A toy-size wheel is pushed by hand onto a gearmotor shaft, 5.4 mm in diameter with two flats 3.6 mm apart, and this part keeps it there. Measured from the shaft's end, it sits between 2.6 and 5.7 mm, behind a 14 mm spacer; the gearbox face is at 9 mm. A two-legged key lies on the flats. Its legs are 3.175 mm wide, their outer faces are 7.63 mm apart, and barbs 8.23 mm across must catch on this part's gearbox side. At stall, 78 N mm of torque tries to push the legs off the flats with about 25 N each. The wheel must come off again with a firm pull. 1,000 a year.

The part must grip the shaft's round sides and hold the key's legs on the flats, both from one flat outline. It is a 20 mm disc, laser-cut from 3.175 mm acetal.

The opening is 5.1 mm high, 0.3 mm less than the shaft, between two leaves 1.5 mm thick. Slits 13.5 mm long and windows behind free the leaves, and each springs out 0.15 mm. As a beam with fixed ends, a leaf presses with 192 x 2600 x 0.89 x 0.15/13.5³ = 27 N; its real ends give a little, so somewhat less. Friction of 0.2 on two leaves then holds the wheel with about 10 N when new. The leaves stay bent for as long as the wheel is on, and acetal under constant strain loses about half its stress within months, so count on 5 N later.

Between the slits, two tongues end 7.64 mm apart. They back the key's legs and form the ledge for its barbs.

The model, in build123d:

```python
"""Flange. Two leaves, drawn into the TT shaft, grip its round sides over the sheet's whole thickness; two tongues keep the key's legs on the flats."""

from build123d import *

T = 3.175  # every plate, beam and clip
CROSS_SPAN = 7.64
HUB_D = 20
HUB_PRESS, HUB_LEAF, HUB_SPAN, HUB_SLIT, HUB_RIM = 0.3, 1.5, 13.5, 1, 1.6  # the flange's two leaves spring apart on the shaft
SHAFT_D = 5.4
SHEET = Plane.XY.offset(-T / 2)  # underside of a flat piece

grip = SHAFT_D - HUB_PRESS
with BuildPart() as flange:
    with BuildSketch(SHEET):
        Circle(HUB_D / 2)
        Rectangle(CROSS_SPAN, grip, mode=Mode.SUBTRACT)
        with GridLocations(0, grip - HUB_SLIT, 1, 2):
            SlotOverall(HUB_SPAN, HUB_SLIT, mode=Mode.SUBTRACT)  # a slit along the inside of each leaf
        with BuildSketch(mode=Mode.SUBTRACT) as windows:  # and a window behind it
            Circle(HUB_D / 2 - HUB_RIM)
            Rectangle(HUB_D, grip + 2 * HUB_LEAF, mode=Mode.SUBTRACT)
            fillet(windows.vertices(), 0.7)
    extrude(amount=T)

result = flange.part
```
